To fix a can opener to a worktop, a screw turned by bare fingers presses a pad up against the worktop's underside. Please design the screw.

Take the top face of the fixed nut plate as datum. The plate is 6 mm thick and tapped M6. The base's underside, against which the worktop is squeezed, is 72 mm above it. Worktops are 20 to 50 mm thick.

The pad is 6 mm high. Its floor is 2 mm thick, with a 4.3 mm hole on the screw's axis. It must stay on the screw but stand still while the screw turns.

Needed force: 1000 N. Below the plate the hand has free room; beside it, the clamp's rods are 29.5 mm apart. Hot detergent gets on everything. We build 4,000 a year.

M6 needs about 1000 × 6 mm × 0.2 = 1.2 N m for the 1000 N. A loop bent from the screw's own rod gives the fingers that grip without a second piece. Its centreline radius is 10 mm, so it is 26 mm wide. The fingers push on the middle of the rod, 20 mm apart, so it asks for 1.2 N m / 0.02 m = 60 N on each side, a firm pinch. A short neck bend brings the loop back onto the screw's axis.

The material is C10C, soft enough to bend and peen. The load is only 1000 N / 20.1 mm² = 50 MPa. Nickel plating stands up to detergent that would strip zinc.

A 20 mm worktop needs 52 mm of thread, plate included. I give it 73, so that thinner tops can be clamped too.

The tip is turned down to 4 mm over a length of 5.1. It passes through the pad's floor and is peened to a 6 mm head, which leaves the pad 0.4 mm of float.

The part in OpenSCAD (millimetres):

```openscad
// Clamp screw. Its origin is the shoulder under the pad; the tip is peened over the pad, which stays free.

$fn = 96;

SCREW_D = 6;
SCREW_SHANK = 74;
LOOP_R = 10;
LOOP_NECK = 8;
LOOP_SWEEP = 290;
NECK_ANGLE = acos(LOOP_NECK / (LOOP_NECK + LOOP_R));
TIP_D = 4;
TIP_L = 2.4;
TIP_HEAD_D = 6;
TIP_HEAD_H = 1.2;
peened = true;
eps = 0.02;

// Point of an arc in the plane of the loop, angle in degrees from +x.
function on_arc(center, radius, angle) =
    center + radius * [cos(angle), sin(angle)];

neck_center = [LOOP_NECK, -SCREW_SHANK];
loop_center = on_arc(neck_center, LOOP_NECK + LOOP_R, 180 + NECK_ANGLE);

// Round bar bent about center in the XZ plane, counterclockwise from start.
module bend(center, radius, start, sweep) {
    translate([center[0], 0, center[1]])
        rotate([90, 0, 0])
            rotate([0, 0, start])
                rotate_extrude(angle = sweep)
                    translate([radius, 0])
                        circle(d = SCREW_D);
}

module screw() {
    translate([0, 0, -SCREW_SHANK - eps])
        cylinder(d = SCREW_D, h = SCREW_SHANK + eps);
    bend(neck_center, LOOP_NECK, 180, NECK_ANGLE);
    bend(loop_center, LOOP_R, NECK_ANGLE - LOOP_SWEEP, LOOP_SWEEP + eps);
}

module tip() {
    d = peened ? TIP_HEAD_D : TIP_D;
    translate([0, 0, -eps])
        cylinder(d = TIP_D, h = TIP_L + 2 * eps);
    translate([0, 0, TIP_L])
        cylinder(d = d, h = TIP_HEAD_H * pow(TIP_HEAD_D / d, 2));
}

union() {
    screw();
    tip();
}
```
